This is the moving seal between the vented and vacuum chambers of an actuator whose 46 mm piston moves back 15 mm in a 57 mm bore and may tilt 5 degrees each way about a fixed point 13.8 mm in front of its front face at rest; it is bonded to a knitted ply 0.25 mm thick on the vacuum side, which carries the 80 kPa. At its centre it fits a 7 mm hub in a gap of 1.6 mm out to 5.8 mm radius, and is pinched in one of 0.8 mm from 12.8 to 18 mm radius; between the two, a ring-shaped hollow 1.4 mm deep in the piston's front leaves it free. At its edge it lies in a groove 1.6 mm high that reaches 33.2 mm radius, whose middle is 10.5 mm behind the piston's front face at rest. It works from -40 to 125 °C, must add little force of its own, and is needed 200,000 times a year.

Silicone stays flexible over the whole temperature range. It is compression moulded onto the preformed ply, with 0.6 mm of rubber on the ply's front, so the wall is 0.85 mm in all. With the piston straight, the fold between piston and bore is 5.5 mm wide, 6.5 times the wall, so it rolls easily. At full travel and 5 degrees of tilt the skirt beside the fold, some 34 mm behind the pivot, stands 34 x sin 5° = 3 mm to one side. That leaves 2.5 mm there, which still takes the doubled wall of 1.7 mm but bends it more sharply.

It is moulded in its rest shape: flat across the piston's front, back along the skirt, over a rounded fold and down a 45 degree leg to the groove. Travel then rolls the wall from skirt to bore instead of stretching it lengthwise. Round its girth it does stretch, by about a fifth, as its middle passes from 23.4 to 28.1 mm radius; the knit gives that much.

Both beads are 2 mm thick and are squeezed by 20% in their 1.6 mm gaps. The inner one has a 6.4 mm hole, tight on the hub. The outer one is 2 mm wide at 31.6 mm mean radius, which leaves the squeezed rubber room to spread in the groove.

The model, in FreeCAD:

```python
"""Diaphragm. Its axis is z, which runs rearward; the piston's front face at rest is at CROWN, z = 16.8 mm."""

import FreeCAD as App
import Part
from FreeCAD import Vector
from math import cos, radians, sin, tan

CAN_T = 1
RUBBER_T, RUBBER_GAP = 2, 1.6  # the diaphragm's two sealing beads, free and squeezed
SHELL_FLANGE = 26
COVER_FLANGE = SHELL_FLANGE + CAN_T + RUBBER_GAP
SOCKET_R = 6.65
SOCKET_SLOPE = radians(60)
FLOOR = CAN_T / 2
BALL_R = 6.5
NOSE_L = 9
PIVOT = FLOOR + (BALL_R + CAN_T / 2) / cos(SOCKET_SLOPE) - SOCKET_R * tan(SOCKET_SLOPE)
COLLAR_H = 2
COLLAR_Z = PIVOT + NOSE_L
WALL_T = 0.85
CLAMP_T = 1.2
CLAMP_Z = COLLAR_Z + COLLAR_H + CLAMP_T / 2
PISTON_T, PISTON_R, PISTON_CORNER = 1, 22.5, 3
CROWN = CLAMP_Z + CLAMP_T / 2 + RUBBER_GAP
FABRIC_T, FOLD_R, FOLD_FOOT = 0.25, 3, 29.8  # at rest the fold's outer leg slopes at 45 degrees to its foot
CENTRE_HOLE, CENTRE_R = 6.4, 5.5  # the inner bead is tight on the rod's hub
RIM_R, RIM_W = 31.6, 2  # the outer bead
SKIRT_R = PISTON_R + (PISTON_T + FABRIC_T) / 2
RIM_Z = (SHELL_FLANGE + COVER_FLANGE) / 2
WEB_Z = CROWN - FABRIC_T / 2
CORNER_R = PISTON_CORNER + SKIRT_R - PISTON_R
FOOT_R = 2
# bends of the fabric's middle line: centre, radius, first and last angle, and
# whether the radius grows (1) or shrinks (-1) towards the rubber
BENDS = [
    (SKIRT_R - CORNER_R, WEB_Z + CORNER_R, CORNER_R, -90, 0, 1),
    (SKIRT_R + FOLD_R, RIM_Z + FOLD_FOOT - SKIRT_R - FOLD_R / tan(radians(22.5)), FOLD_R, 180, 45, -1),
    (FOLD_FOOT + FOOT_R * tan(radians(22.5)), RIM_Z + FOOT_R, FOOT_R, 225, 270, 1),
]


def arcs(offset):
    """Start, middle and end of each bend, offset from the middle line towards the rubber."""
    return [
        [
            Vector(x + (r + side * offset) * cos(radians(a)), 0, z + (r + side * offset) * sin(radians(a)))
            for a in (first, (first + last) / 2, last)
        ]
        for x, z, r, first, last, side in BENDS
    ]


def make_layer(near, far):
    """Round piece of even thickness between two offsets from the fabric's middle line."""
    origin = Vector(CENTRE_R - 1, 0, WEB_Z - near)
    profile = []
    point = origin
    for start, middle, end in arcs(near):
        profile += [Part.LineSegment(point, start), Part.Arc(start, middle, end)]
        point = end
    for corner in (Vector(RIM_R, 0, RIM_Z - near), Vector(RIM_R, 0, RIM_Z - far)):
        profile.append(Part.LineSegment(point, corner))
        point = corner
    for start, middle, end in reversed(arcs(far)):
        profile += [Part.LineSegment(point, end), Part.Arc(end, middle, start)]
        point = start
    corner = Vector(CENTRE_R - 1, 0, WEB_Z - far)
    profile += [Part.LineSegment(point, corner), Part.LineSegment(corner, origin)]
    face = Part.Face(Part.Wire([curve.toShape() for curve in profile]))
    return face.revolve(Vector(0, 0, 0), Vector(0, 0, 1), 360)


def make_ring(outer_r, inner_r, z):
    """Square-edged bead from z upwards."""
    base = Vector(0, 0, z)
    return Part.makeCylinder(outer_r, RUBBER_T, base).cut(Part.makeCylinder(inner_r, RUBBER_T, base))


def make_diaphragm_fabric():
    """The wall's skin on the vacuum side; it carries the pressure, and ends inside the beads."""
    return make_layer(-FABRIC_T / 2, FABRIC_T / 2)


# the rubber lies on the fabric's front
rubber = make_layer(FABRIC_T / 2, WALL_T - FABRIC_T / 2)

# the inner and outer bead, which seal
inner_bead = make_ring(CENTRE_R, CENTRE_HOLE / 2, CROWN - RUBBER_T)
outer_bead = make_ring(RIM_R + RIM_W / 2, RIM_R - RIM_W / 2, RIM_Z - RUBBER_T / 2)
outer_bead = outer_bead.makeFillet(0.5, [e for e in outer_bead.Edges if isinstance(e.Curve, Part.Circle)])

result = rubber.fuse(inner_bead).fuse(outer_bead).removeSplitter()
result = result.cut(make_diaphragm_fabric()).removeSplitter()
Part.show(result)
```
